- Lid of a palletizing robot's welded pedestal; the reducer that turns the column stands on it. 200 a year.
- Datum: the turning axis and the upper face; angles run anticlockwise from above, with 0° over the middle of the shell's cable door.
- Below: pedestal shell, 406 mm outside, 10 mm wall.
- Reducer foot: 240 mm disc with a 110 mm bore; twelve M12 on a 190 mm circle from 15°, one 10 mm dowel on it at 0°.
- Cable sleeve inside that bore: flange 100 mm, spigot 60 x 4 mm, four M5 on 86 mm from 45°. A 59 x 3.9 mm liner collar lies under the spigot; the liner is 51.7 mm outside.
- Home switch: two M5, 34 mm apart, radius 178 at 144°, lead between them.
- End stop: two M10, 42 mm apart, with a 12 mm dowel between, radius 184 at 216°; the tails and leads of two 12 mm switches, 44 mm apart, radius 162.
- Loads: 4,000 N m tilting, 3,700 N m turning.
- The reducer's grease must stay in, and drain sideways through an M16 x 1.5 plug.

The reducer needs a stiff, flat, grease-tight seat on a welded pedestal. I flame-cut a 406 mm disc of S235, weld it to the shell, and only then mill the seat and holes, so the weld's pull is cut away.

It is 35 mm thick. The reducer sits 3 mm deep, and an M12 hole with 21 mm of full depth ends about 28 mm below that floor, which leaves some 4 mm of steel. None of the screw holes under the reducer goes through, so grease cannot follow a thread.

Twelve M12 at about 40 kN each hold 12 x 40 x 0.15 = 72 kN by friction. The turning load is 3,700 / 0.095 = 39 kN, so the dowel only locates.

O-ring grooves of 70 and 222 mm seal the sleeve and the reducer's rim. The drain starts as a 9 mm hole at radius 52.5, in the gap between sleeve flange and reducer bore. It meets a level drilling to the rim, which passes between two screw holes.

The part in build123d (millimetres):

```python
"""Pedestal top; z = 0 is its underside, and the upper face lies at z = 35. Shuts the J1 reducer's grease room from below, so no screw or dowel hole under the reducer goes through; the room's floor drains to the rim."""

import math
from build123d import *

def ring(count, circle, start=0):
    """Points on a bolt circle."""
    return [polar(circle / 2, start + 360 * k / count) for k in range(count)]


def polar(radius, angle):
    return radius * math.cos(math.radians(angle)), radius * math.sin(math.radians(angle))


PITCH = {3: 0.5, 4: 0.7, 5: 0.8, 6: 1, 8: 1.25, 10: 1.5, 12: 1.75, 16: 2}
LEAD = 1  # lead-in on seats and spigots
DRAIN_D = 16
DRAIN_PITCH = 1.5
DRAIN_L = 10
PEDESTAL_D = 406
PEDESTAL_TOP_T = 35
J1_SWITCH_R = 178
J1_SWITCH_AT = 144
J1_SWITCH_HOLES = [(0, -17), (0, 17)]
J1_STOP_R = 176
J1_STOP_AT = 216
J1_STOP_HOLES = [(8, -21), (8, 21)]
J1_STOP_PIN = [(8, 0)]
J1_LIMIT_HOLES = [(-14, -22), (-14, 22)]
J1_CARRIER_D = 240
J1_CARRIER_BORE = 110
J1_RECESS = 3
J1_CARRIER_SCREWS, J1_CARRIER_PIN = ring(12, 190, 15), [polar(95, 0)]
J1_DRAIN_AT = 90
J1_DRAIN_Z = 16
SLEEVE_D = 60
SLEEVE_BORE = 52
SLEEVE_SPIGOT = 4
SLEEVE_SCREWS = ring(4, 86, 45)
SLEEVE_FLANGE_D, SLEEVE_GROOVE_D, CARRIER_GROOVE_D = 100, 70, 222  # O-rings under the sleeve and the carrier
LINER_COLLAR = 4
GROOVE_W = 4
GROOVE_DEPTH = 2.3
WAYS = {"+X": (1, 0, 0), "-X": (-1, 0, 0), "+Y": (0, 1, 0), "-Y": (0, -1, 0), "+Z": (0, 0, 1), "-Z": (0, 0, -1)}
UP = (Align.CENTER, Align.CENTER, Align.MIN)


def spots(way, level, points=((0, 0),)):
    """Places on a face that looks along way; the points give the two other coordinates."""
    k = "XYZ".index(way[1])
    return [Plane((*p[:k], level, *p[k:]), x_dir=(0, 1, 0) if k == 0 else (1, 0, 0), z_dir=WAYS[way]).location for p in points]


def radial(radius, z, angles):
    return [Rot(0, 0, a) * spots("+X", radius, [(0, z)])[0] for a in angles]


def in_plan(place, points):
    return [tuple((place * Pos(*p)).position)[:2] for p in points]


def outline(*points):
    """A flat shape; a third number rounds that corner."""
    area = sum(a[0] * b[1] - a[1] * b[0] for a, b in zip(points, points[1:] + points[:1]))
    face = Face(Wire.make_polygon([tuple(p[:2]) for p in (points if area > 0 else points[::-1])]))
    for x, y, radius in (p for p in points if len(p) > 2 and p[2]):
        face = face.fillet_2d(radius, [face.vertices().sort_by_distance((x, y, 0))[0]])
    return face


def chamfered(points):
    """A turned profile (r, z), where a third number chamfers that corner."""
    result = []
    for before, corner, after in zip(points[-1:] + points[:-1], points, points[1:] + points[:1]):
        size = corner[2] if len(corner) > 2 else 0
        for other in (before, after) if size else (before,):
            share = size / math.dist(corner[:2], other[:2])
            result.append(tuple(c + (o - c) * share for c, o in zip(corner[:2], other[:2])))
    return result


def turn(points, mode=Mode.ADD):
    revolve(Plane.XZ * outline(*chamfered(list(points))), Axis.Z, mode=mode)


def disc(d, z0, z1, mode=Mode.ADD):
    with Locations((0, 0, z0)):
        Cylinder(d / 2, z1 - z0, align=UP, mode=mode)


def bore(places, *steps):
    """Cuts a round hole of the profile (r, depth) at each place."""
    points = [(0, 0), *[(r, -depth) for r, depth in steps]]
    if steps[-1][0]:
        points.append((0, -steps[-1][1]))
    tool = Solid.revolve(Plane.XZ * outline(*points), 360, Axis.Z)
    with Locations(*places):
        add(tool, mode=Mode.SUBTRACT)


def point(d, angle=140):
    """How far a drill's tip runs ahead."""
    return d / 2 / math.tan(math.radians(angle / 2))


def hole(places, d, depth):
    bore(places, (d / 2, 0), (d / 2, depth))


def blind(places, d, depth):
    """A tapped hole that ends in its drill's point."""
    core, deeper = d - PITCH[d], depth + 3 * PITCH[d]
    bore(places, (d / 2, 0), (d / 2, depth), (core / 2, depth), (core / 2, deeper), (0, deeper + point(core)))


def dowel_hole(places, d, depth):
    core = d - 0.3
    bore(places, (d / 2, 0), (d / 2, depth), (core / 2, depth), (core / 2, depth + 1), (0, depth + 1 + point(core)))


def drain_hole(places, depth):
    """M16 x 1.5 for a plug, drilled on to the grease."""
    bore(places, (DRAIN_D / 2, 0), (DRAIN_D / 2, DRAIN_L + 2), ((DRAIN_D - DRAIN_PITCH) / 2, DRAIN_L + 2), ((DRAIN_D - DRAIN_PITCH) / 2, depth))


def groove(d, z):
    """For a 3 mm O-ring, from z upward."""
    inner, outer = (d - GROOVE_W) / 2, (d + GROOVE_W) / 2
    turn([(inner, z), (outer, z), (outer, z + GROOVE_DEPTH), (inner, z + GROOVE_DEPTH)], Mode.SUBTRACT)


def seat(places, d, depth, lead=LEAD):
    """A bore with a lead-in."""
    bore(places, (d / 2 + lead, 0), (d / 2, lead), (d / 2, depth))


J1_SWITCH, J1_STOP = Rot(0, 0, J1_SWITCH_AT) * Pos(J1_SWITCH_R, 0, 0), Rot(0, 0, J1_STOP_AT) * Pos(J1_STOP_R, 0, 0)
J1_SWITCH_SCREWS, J1_STOP_SCREWS, J1_STOP_DOWEL = in_plan(J1_SWITCH, J1_SWITCH_HOLES), in_plan(J1_STOP, J1_STOP_HOLES), in_plan(J1_STOP, J1_STOP_PIN)
J1_LEADS = in_plan(J1_SWITCH, [(0, 0)]) + in_plan(J1_STOP, J1_LIMIT_HOLES)

t, floor, sump = PEDESTAL_TOP_T, PEDESTAL_TOP_T - J1_RECESS, (J1_CARRIER_BORE + SLEEVE_FLANGE_D) / 4
end, core = sump - 6, DRAIN_D - DRAIN_PITCH
with BuildPart() as top:
    disc(PEDESTAL_D, 0, t)
    seat(spots("+Z", t), J1_CARRIER_D, J1_RECESS)
    hole(spots("+Z", t), SLEEVE_BORE, t)
    seat(spots("+Z", floor), SLEEVE_D, SLEEVE_SPIGOT + LINER_COLLAR, 0.5)
    drain_hole(radial(PEDESTAL_D / 2, J1_DRAIN_Z, [J1_DRAIN_AT]), PEDESTAL_D / 2 - end)
    bore(radial(end, J1_DRAIN_Z, [J1_DRAIN_AT]), (core / 2, 0), (0, point(core, 118)))
    hole(spots("+Z", floor, [polar(sump, J1_DRAIN_AT)]), 9, floor - J1_DRAIN_Z)
    for d in (SLEEVE_GROOVE_D, CARRIER_GROOVE_D):
        groove(d, floor - GROOVE_DEPTH)
    blind(spots("+Z", floor, J1_CARRIER_SCREWS), 12, 21)
    blind(spots("+Z", floor, SLEEVE_SCREWS), 5, 11)
    dowel_hole(spots("+Z", floor, J1_CARRIER_PIN), 10, 15)
    blind(spots("+Z", t, J1_SWITCH_SCREWS), 5, 15)
    blind(spots("+Z", t, J1_STOP_SCREWS), 10, 21)
    dowel_hole(spots("+Z", t, J1_STOP_DOWEL), 12, 17)
    hole(spots("+Z", t, J1_LEADS[:1]), 9, t)
    hole(spots("+Z", t, J1_LEADS[1:]), 13, t)

result = top.part
```
